Two of these members, one near each end, tie together the side rails of a small tracked mower. We need 600 a year.

Heights are from the floor, with the machine level.
- The rails are 4 mm steel plates, their inner faces 816 mm apart.
- Brackets stand on the member's top, at 280 mm.
- The mowing deck rises to 225 mm beneath it and must not touch.
- At the rear position a wall lies against the front face, and a lifting hoop of 32 mm tube butts on the rear face, centred at 264 mm. These two faces are 20 mm apart. Both members should be alike.
- The tracks stand outside the rails, so each end sees up to 160 N m of bending in the upright plane.
- It lives outdoors, in wet grass, and is painted with the frame.

The rails and the two rear neighbours fix the length at 816 mm and the depth at 20. What remains is the section between deck and brackets. Bending is upright, so I use the height: a 50 mm tall tube with its top at 280 leaves 5 mm over the raised deck.

With a 3 mm wall, a 20 x 50 rectangular tube has a section modulus of about 4,000 mm³. Then 160 N m gives 40 MPa, low for S235. The wall also suits welding to 4 mm rails. A flat bar of the same outline would weigh more than twice as much.

The tube is sawn square from stock, with no other shaping. Welding closes both ends, so one 5 mm hole in the middle of the underside lets hot air out, and later any water.

The part in build123d (millimetres):

```python
"""Cross tube. Its origin lies in the tube's centre, 255 mm above the floor; x runs from rail to rail, and z up."""

from build123d import *

BEAM_IN = 412
RAIL_T = 4
RAIL_IN = BEAM_IN - RAIL_T
TUBE_W, TUBE_H, TUBE_WALL, TUBE_R, VENT_D = 20, 50, 3, 5, 5
DOWN = (Align.CENTER, Align.CENTER, Align.MAX)
width = TUBE_W
height = TUBE_H
length = 2 * RAIL_IN

with BuildPart() as tube:
    with BuildSketch(Plane.YZ):
        RectangleRounded(width, height, TUBE_R)
        RectangleRounded(width - 2 * TUBE_WALL, height - 2 * TUBE_WALL, TUBE_R - TUBE_WALL, mode=Mode.SUBTRACT)
    extrude(amount=length / 2, both=True)
    Cylinder(VENT_D / 2, height, align=DOWN, mode=Mode.SUBTRACT)  # vent and drain

result = tube.part
```
